Please design the cover that closes the electrical bay under a robot's foot. Datum: the robot's turning axis and the floor, x toward the rear.

The bay is open from below. Its opening is the outline round circles of radius 52 at (0, 0) and radius 30 at (240, ±112) and (325, ±112), cut off at x = 330, where an upright plate closes the rear. Around it the foot has a flat land 14 wide, sunk 7 above the floor. M5 threads lie at (−59, 0), (−20, ±55.5), (100, ±100), (245, ±149) and (315, ±149).

Clean air inside stands at 0.5 kPa and must not leak; sealant is allowed. Nothing may touch the floor. Solvent vapour outside. 400 a year.

The air pushes on about 0.078 m², so its load is 0.5 kPa × 0.078 = 39 N. The sheet's own 2.1 kg adds 21 N, which makes 60 N, some 7 N a screw. Strength decides nothing here; flatness on the sealant does. A flat 3 mm S235 sheet bows by about 0.1 mm over the 284 mm width, its own weight included, and it needs no ribs or bends.

It is laser-cut with its nine 5.5 mm holes and painted against the solvent. The outline runs 13 mm outside the opening, 1 mm inside the edge of the land, so it drops in without fitting. The rear edge is cut straight at x = 330 to meet the upright plate.

In the 7 mm recess the sheet takes 3 mm. Button heads of M5 take 2.75 mm, which leaves 1.25 mm above the floor.

CAD program (CadQuery, mm):

```python
"""Bay cover. x and y run from the robot's turning axis; z = 0 is the sheet's underside, 4 above the floor."""

import math
import cadquery as cq

CLEAR = {3: 3.4, 4: 4.5, 5: 5.5, 6: 6.6, 8: 9, 10: 11, 12: 13.5, 16: 17.5}


def polar(radius, angle, centre=(0, 0)):
    return centre[0] + radius * math.cos(math.radians(angle)), centre[1] + radius * math.sin(math.radians(angle))


def heading(a, b):
    return math.degrees(math.atan2(b[1] - a[1], b[0] - a[0]))


PANEL_X = 330
BAY = [(0, 0, 52), *((x, way * 112, 30) for x in (240, PANEL_X - 5) for way in (-1, 1))]
BAY_SCREWS = [(-59, 0), *((x, way * y) for x, y in ((-20, 55.5), (100, 100), (245, 149), (315, 149)) for way in (-1, 1))]
SHEET_T = 3
GROW = 13

hub, right, left, right_end, left_end = BAY
hub_r, side_r = hub[2] + GROW, left[2] + GROW

# Directions from the circles' centres to the slanted side's ends and to the corner at PANEL_X
slant = heading(hub, left) + math.degrees(math.acos((hub_r - side_r) / math.dist(hub[:2], left[:2])))
corner = math.degrees(math.acos((PANEL_X - left_end[0]) / side_r))

# The outline that a belt takes round the bay's circles, cut off at PANEL_X
cover = (
    cq.Workplane("XY")
    .moveTo(*polar(hub_r, slant, hub))
    .threePointArc(polar(hub_r, 180, hub), polar(hub_r, -slant, hub))
    .lineTo(*polar(side_r, -slant, right))
    .threePointArc(polar(side_r, -(slant + 90) / 2, right), polar(side_r, -90, right))
    .lineTo(*polar(side_r, -90, right_end))
    .threePointArc(polar(side_r, -(corner + 90) / 2, right_end), polar(side_r, -corner, right_end))
    .lineTo(*polar(side_r, corner, left_end))
    .threePointArc(polar(side_r, (corner + 90) / 2, left_end), polar(side_r, 90, left_end))
    .lineTo(*polar(side_r, 90, left))
    .threePointArc(polar(side_r, (slant + 90) / 2, left), polar(side_r, slant, left))
    .close()
    .extrude(SHEET_T)
)

cover = (
    cover.faces(">Z")
    .workplane(origin=(0, 0, SHEET_T))
    .pushPoints(BAY_SCREWS)
    .hole(CLEAR[5])
)

result = cover
```
